Inside a robot hand, an M3 x 0.5 stainless screw turns at up to 3,800 rpm and must lift a push rod by 13.5 mm. Design the nut between them. Take the screw's axis as datum.

The push rod is a tube of 5 mm outside and 3.2 mm bore. It only rests on top of the nut and presses with up to 87 N. Below, a soft ring of 5.8 mm bore and 9.7 mm outside stops the nut at the end of its travel.

The screw's torque is up to 22 N mm. A fixed 2 mm steel rod, parallel to the screw and 6 mm from it, is there to hold the nut against turning.

A 10 mm motor stands 10 mm from the axis, and a flat wall 6 mm from it at 90° to the motor. The steel rod stands at -52° from the motor in one drive and at 140° in the other. Up to 4.3 mm of height is free. Quantity: 4,000 a year.

Bronze runs well on a stainless screw, and the nut is a flat shape with two parallel holes. A blank is laser-cut from phosphor bronze plate, then drilled and tapped in a jig.

At 4 mm high it has eight threads. They carry 87 N on about 18 mm², which is 5 MPa.

The round part has a radius of 4.6 mm. By itself that clears the motor by 0.4 mm, and it still covers most of the soft ring, so the stop is not a point load.

An arm leads to an eye on the steel rod, where 22 N mm / 6 mm gives under 4 N. The 2.1 mm hole slides freely. The eye's radius is 1.8 mm: in the 140° drive it reaches 5.7 mm toward the wall at 6. In the -52° drive the arm's flank is what comes nearest the motor. It is square to a line at arccos((4.6 - 1.8) / 6) - 52° = 10.2° from the motor, so it passes the motor's centre at 10 mm x cos 10.2° - 4.6 mm = 5.24 mm and leaves 0.24 mm. The play on the steel rod takes under 0.02 mm of that.

The shape is the same from both faces, so one nut serves both drives.

The model, in build123d:

```python
"""Lead nut. Its eye slides on a rod, which keeps it from turning."""

import math
from build123d import *

CUT = Mode.SUBTRACT
SCREW_D = 3
NUT_T = 4
NUT_R = 4.6
NUT_ARM = 6
NUT_EYE_R = 1.8
DOWEL_D = 2


def polar(r, angle, about=(0, 0)):
    return about[0] + r * math.cos(math.radians(angle)), about[1] + r * math.sin(math.radians(angle))


def flat(edges):
    face = Face(Wire(edges))
    return face if face.normal_at().Z > 0 else -face


def belt(*wheels):
    """A sketch like a belt laid anticlockwise round wheels (u, v, r); a negative r bends it inward, none makes a corner."""
    wheels = [(Vector(*w[:2]), w[2] if len(w) > 2 else 0) for w in wheels]
    ways = [math.degrees(math.atan2((q - p).Y, (q - p).X) - math.asin((s - r) / (q - p).length)) - 90 for (p, r), (q, s) in zip(wheels, wheels[1:] + wheels[:1])]
    runs = []
    for (p, r), come, go in zip(wheels, ways[-1:] + ways, ways):
        sweep = (go - come) % 360 if r > 0 else -((come - go) % 360)
        runs.append(tuple(Vector(*polar(r, come + sweep * k / 2, (p.X, p.Y))) for k in range(3)) if r else (p,))
    return strung(runs)


def strung(runs):
    edges = []
    for run, after in zip(runs, runs[1:] + runs[:1]):
        if len(run) == 3:
            edges.append(Edge.make_three_point_arc(*run))
        if (after[0] - run[-1]).length > 1e-6:
            edges.append(Edge.make_line(run[-1], after[0]))
    return flat(edges)


def disc(d, at=(0, 0)):
    return flat([Edge.make_circle(d / 2, Plane((*at, 0)))])


def nut_blank():
    return belt((0, 0, NUT_R), (NUT_ARM, 0, NUT_EYE_R))


with BuildPart() as nut:
    extrude(nut_blank(), NUT_T)
    extrude(disc(SCREW_D), NUT_T, mode=CUT)
    extrude(disc(DOWEL_D + 0.1, (NUT_ARM, 0)), NUT_T, mode=CUT)

result = nut.part
```
